Five toothed pulleys in a robot arm are each held on their shaft by one M5 button-head screw in the shaft's end. Design the piece under the screw's head, the same for all five: 1500 a year.

- Three pulleys are 38.6 mm across the teeth and two are 49.8. The bores are 14 and 19 mm.
- Each pulley's outer face stands 0.5 mm beyond the shaft's end.
- On the small pulleys the belt must not walk off outward; they have a rim on the inner side only. The back of the belt runs at 21 mm radius.
- The screw's head is 9.5 mm wide and 2.75 high. Above the pulley's face 6.3 mm are free.
- Keys carry the torque, so the piece only clamps and guides. The air is dusty but dry.

One disc can do both jobs, clamp the pulley and act as its missing rim. At 46 mm diameter its edge lies at 23 mm radius, 2 mm beyond the belt's back, so the belt can't climb over it. On the larger pulleys it stays inside the tips of the teeth and only clamps.

The thickness is 2 mm. With the screw's head that makes 4.75 of the 6.3 mm available. The disc spans the bore between head and pulley, and if someone overtightens the screw it bows by at most 0.5 mm before it rests on the shaft.

The hole is 5.5 mm, for M5. The disc is laser-cut from steel sheet, tumbled so that its edge doesn't cut the belt, and zinc plated.

The part in FreeCAD (millimetres):

```python
"""End disc."""

import FreeCAD as App
import Part
from FreeCAD import Vector

SCREWS = {
    3: (0.5, 3.4, 6.5, 5.5, 2.5), 4: (0.7, 4.5, 8, 7, 3), 5: (0.8, 5.5, 10, 8.5, 4), 6: (1, 6.6, 11, 10, 5),
    8: (1.25, 9, 14, 13, 6), 10: (1.5, 11, 17.5, 16, 8), 12: (1.75, 13.5, 20, 18, 10), 16: (2, 17.5, 26, 24, 14),
}

END_SCREWS = {14: 5, 19: 5, 22: 8, 35: 12}  # the thread in the end of each shaft
DISC_D = 46
DISC_T = 2

disc = Part.makeCylinder(DISC_D / 2, DISC_T)
hole = Part.makeCylinder(SCREWS[END_SCREWS[14]][1] / 2, DISC_T + 2, Vector(0, 0, -1))

result = disc.cut(hole)
Part.show(result)
```
